A pair of these dogs, 240 a year, stands on the floating upper plate of a lapping machine and takes its drive from a central driver, 76 mm across, with two opposite slots 12 mm wide and 6 mm deep. The driver's outer edges are bevelled by 1.5 mm. Its underside is 0.8 mm above the plate's top on the thinnest work, and 3.8 mm once the plates have worn by the 3 mm they may; the plate must be free to tilt on the slices and to rise 12 mm; a jam brings 135 N m, shared by both dogs. The plate offers a flat seat from radius 45 to 60 mm inside a weight of 124 mm bore, and each dog also takes the M6 stud, 10 mm long, of a lifting knob at radius 48.5 mm; the operator lowers the plate by hand into slots whose mouths flare by 3 mm each side, and it should find them from 4.5 mm off, wet with abrasive slurry.

Drive and tilt pull against each other: a tall key would carry more but hold the plate square to the shaft. So only a tongue 8 mm high enters the slot. It is 11.8 mm wide, and its 0.2 mm of play over 5.4 mm of flat flank lets it tilt by about 2°; at the body's full 24 mm it would be 0.5°.

In a jam each tongue pushes with 135 N m / (2 x 36 mm) = 1,875 N. On thin work and new plates its flat flank bears on about 3 x 5.4 mm, which gives 116 MPa. On plates worn by 3 mm only 4.2 mm of its height is still in the slot, and the driver's bevel takes another 1.1 mm² or so: 1,875 N / 11.5 mm² = 163 MPa. 304 stainless yields at about 200 MPa, so it stands that as long as the dog sits square, and without rusting in the slurry. Fillets of 4.5 mm join tongue and body.

A bevel round the sole, 1.5 mm wide and 2.6 mm high, adds to the slot's 3 mm flare and gives the 4.5 mm of catch.

The body, 15 x 31 mm, stays inside the weight's bore. Two M4 screws, 20 mm apart, hold it against twisting, with their heads sunk. In lapping their grip is enough; in a jam it is not, as it gives only about 0.9 kN of friction. The dog then slips in its 4.5 mm holes, and turns by about 1°, until the screws bear. Its flank then no longer lies flat: the slot's outer edge digs in until 1,875 N / 200 MPa = 9.4 mm² or so bears, which leaves a dent of about 0.1 mm. The tongue pushes 15 mm inside their line, so each takes 1,875 N x 15 / 20 = 1,406 N radially and half the push, 938 N, tangentially: 1,690 N in all, or 192 MPa on 8.78 mm². Stainless A2-70 screws shear off at about 420 MPa, so they hold the dog on, but after a jam it must be set square again on new screws, and the dents in its flank and the slot's edge dressed. The knob's thread is 12 mm deep between them. Outline, step and holes are milled in one clamping.

The model, in CadQuery:

```python
"""Drive dog."""

from math import radians, tan
import cadquery as cq

END_PLAY = 0.2
M4_CLEAR = 4.5
M4_COUNTERBORE = 8
DRILL_POINT = 140
COARSE = {3: 0.5, 4: 0.7, 5: 0.8, 6: 1, 8: 1.25, 10: 1.5, 12: 1.75}
DRIVER_D = 76
DRIVER_SLOT, SLOT_DEPTH = 12, 6
LEAD_ANGLE = 30
DOG_W, DOG_T, DOG_H = 31, 15, 24
DOG_R, DOG_CORNER, DOG_FILLET = 42, 2, 4.5
DOG_SCREWS, DOG_COUNTERBORE = [(51, -10), (51, 10)], 5
TONGUE_H, TONGUE_LEAD, TONGUE_PLAY = 8, 1.5, 0.5
KNOB_R = 48.5
KNOB_THREAD = 12


def tap_blind(point, size, depth):
    """A blind thread; its core hole is three pitches deeper and ends in the drill's point."""
    core, floor = round(size - COARSE[size], 1), depth + 3 * COARSE[size]
    tip = floor + core / 2 / tan(radians(DRILL_POINT / 2))
    return (
        cq.Workplane("XZ", origin=point)
        .polyline([(0, 0), (size / 2, 0), (size / 2, -depth), (core / 2, -depth), (core / 2, -floor), (0, -tip)])
        .close()
        .revolve(360, (0, 0), (0, 1))
    )


def dog_outline():
    tongue_x = DRIVER_D / 2 - SLOT_DEPTH + TONGUE_PLAY  # the tongue slides in the driver's slot
    tongue_y = (DRIVER_SLOT - END_PLAY) / 2
    back, side = DOG_R + DOG_T, DOG_W / 2
    points = [
        (tongue_x, -tongue_y),
        (DOG_R, -tongue_y),
        (DOG_R, -side),
        (back, -side),
        (back, side),
        (DOG_R, side),
        (DOG_R, tongue_y),
        (tongue_x, tongue_y),
        (tongue_x, -tongue_y),
    ]
    roots = cq.selectors.BoxSelector((DOG_R - 1, -tongue_y - 1, -1), (DOG_R + 1, tongue_y + 1, 1))
    return (
        cq.Sketch()
        .polygon(points)
        .vertices("<X or >X or <Y or >Y")
        .fillet(DOG_CORNER)
        .reset()
        .vertices(roots)
        .fillet(DOG_FILLET)
        .reset()
    )


dog = (
    cq.Workplane("XY")
    .placeSketch(dog_outline())
    .extrude(DOG_H)
    .edges("<Z")
    .chamfer(TONGUE_LEAD / tan(radians(LEAD_ANGLE)), TONGUE_LEAD)  # leads the tongue in
)

# a low tongue lets the plate tilt without wedging
dog = dog.cut(
    cq.Workplane("XY", origin=(DOG_R - DOG_T / 2, 0, TONGUE_H)).box(
        DOG_T, DOG_W, DOG_H, centered=(True, True, False)
    )
)

dog = (
    dog.faces(">Z")
    .workplane(origin=(0, 0, DOG_H))
    .pushPoints(DOG_SCREWS)
    .cboreHole(M4_CLEAR, M4_COUNTERBORE, DOG_COUNTERBORE)
)
dog = dog.cut(tap_blind((KNOB_R, 0, DOG_H), 6, KNOB_THREAD))

result = dog
```
